Cables must not rub on steel where they pass through a robot's base. They run in a fixed upright tube with a 50 mm bore, 58 mm outside and 135 mm long. Measured down from its top end, the bore has a groove 51.6 mm across from 4 to 8 mm.

The greased bundle is 27 mm across. It twists by 167° either way and slides up and down a little, several times a minute for years. It leaves the tube at both ends at a slant. During assembly, plugs that need a 34 mm way pass through one by one.

A turning casting surrounds the tube's top with a 60 mm hole, so nothing may stand out beyond the tube's outside there. The part is put in from above, by hand, after the tube has been built in. Plan for 2,000 a year.

Acetal slides well on greased cable jackets and is springy enough to snap in, and at this volume it is moulded in one piece.

The liner hangs by a lip 57.5 mm across and 3 thick, which stays inside the tube's outside. The lip's inner edge has a 3 mm radius, so the bundle bends over a curve. Just below, two pieces of a bead 51 mm across are squeezed by half a millimetre a side in the 50 mm bore and open into the groove. A closed ring on the 2 mm wall couldn't be pushed in by hand: squeezing it by 2% takes a push of about 2 kN. So the bead is only two pieces 10 mm wide, one facing each slide. Each sits on a tongue, freed by a 1.5 mm slot along its top and down both sides to 10 mm below the bead's crest. Bending a tongue 10 mm wide and 2 mm thick by 0.5 mm takes 3 × 2,800 MPa × 6.7 mm⁴ × 0.5 mm / (10 mm)³ = 28 N. With the bead's lower slope of 0.25 and a friction of 0.2, the push is 2 × 28 N × 0.45 / 0.95, or about 27 N. The upper slope of 0.5 holds against a pull of 2 × 28 N × 0.7 / 0.9, or about 44 N.

The liner is 142 mm long with its lip and ends 4 mm below the tube, which keeps the cables off the lower steel edge as well. Its bore narrows from 46 to 43.4 mm and its outside from 49.8 to 47.4, which keeps the wall near 2 mm and gives the mould draft. The bore's lower edge has a radius of 1.5 mm, which the 2 mm wall just has room for, so two cores meet at the waist above it. A cone that opens by only 14° a side would end in a sharp edge, which the slanting bundle would rub on. Two slides form the bead and the slots. The slots' inner edges, which neither slides nor cores can round, are broken by 0.3 mm by hand after moulding, as the bundle slides over them. The 34 mm plugs pass with room to spare.

The model, in FreeCAD:

```python
"""Tube liner."""

import FreeCAD as App
import Part
from FreeCAD import Vector

TUBE_D = 58
TUBE_BORE = 50
TUBE_FOOT = -12
TUBE_TOP = 123
TUBE_LINER_BORE, TUBE_LINER_LIP, TUBE_LINER_END, TUBE_LINER_TAPER = 46, 3, TUBE_FOOT - TUBE_TOP - 4, 2.6  # a moulded acetal liner hangs in the tube by its round lip and stands out below, so that the trunk touches no steel
TUBE_LINER_BEAD = TUBE_BORE + 1
TUBE_LINER_MOUTH_R = 1.5  # of the bore's lower edge
TUBE_LINER_TONGUE, TUBE_LINER_SLOT = (10, -15.5, -4), 1.5  # width, root and tip of the two tongues that carry the bead; the slots' inner edges are broken by 0.3 after moulding, and are drawn square
TUBE_LINER = [(TUBE_LINER_BORE - TUBE_LINER_TAPER, TUBE_LINER_END), (TUBE_BORE - TUBE_LINER_TAPER, TUBE_LINER_END), (TUBE_BORE - 0.2, -8),
              (TUBE_BORE - 0.2, 0), (TUBE_D - 0.5, 0), (TUBE_D - 0.5, TUBE_LINER_LIP), (TUBE_LINER_BORE, TUBE_LINER_LIP)]
TUBE_LINER_CATCH = [(TUBE_BORE - 1, -9.5), (TUBE_LINER_BEAD, -5.5), (TUBE_BORE - 1, -3.5)]  # the bead, with its foot in the wall


def half_section(profile):
    """The half section of a round piece, from its (diameter, height) corners."""
    return Part.Face(Part.makePolygon([Vector(d / 2, 0, z) for d, z in profile + profile[:1]]))


def rim(shape, d, z):
    """The round edges of a diameter at a height."""
    return [e for e in shape.Edges if isinstance(e.Curve, Part.Circle)
            and abs(e.Curve.Radius - d / 2) < 1e-4 and abs(e.Curve.Center.z - z) < 1e-4]


liner = half_section(TUBE_LINER).revolve(Vector(0, 0, 0), Vector(0, 0, 1), 360)
liner = liner.makeFillet(TUBE_LINER_LIP, rim(liner, TUBE_LINER_BORE, TUBE_LINER_LIP))
liner = liner.makeFillet(TUBE_LINER_MOUTH_R, rim(liner, TUBE_LINER_BORE - TUBE_LINER_TAPER, TUBE_LINER_END))
width, root, tip = TUBE_LINER_TONGUE

# two pieces of bead, which the slots trim to the tongues' width
bead = half_section(TUBE_LINER_CATCH).revolve(Vector(0, 0, 0), Vector(0, 0, 1), 360)
bead_width = width + TUBE_LINER_SLOT
bead = bead.common(Part.makeBox(bead_width, TUBE_D, TUBE_D, Vector(-bead_width / 2, -TUBE_D / 2, -TUBE_D / 2)))
liner = liner.fuse(bead).removeSplitter()

# over each tongue's tip and down both its sides
slot_width, slot_height = width + 2 * TUBE_LINER_SLOT, tip + TUBE_LINER_SLOT - root
slot = Part.makeBox(slot_width, TUBE_D, slot_height, Vector(-slot_width / 2, -TUBE_D / 2, root))
slot = slot.cut(Part.makeBox(width, TUBE_D, slot_height, Vector(-width / 2, -TUBE_D / 2, tip - slot_height)))
ends = [e for e in slot.Edges if abs(e.CenterOfMass.z - root) < 1e-4 and abs(e.Length - TUBE_D) < 1e-4]
slot = slot.makeFillet(0.7, ends)  # round ends, so that the tongues don't tear at their roots
liner = liner.cut(slot).removeSplitter()

result = liner
Part.show(result)
```
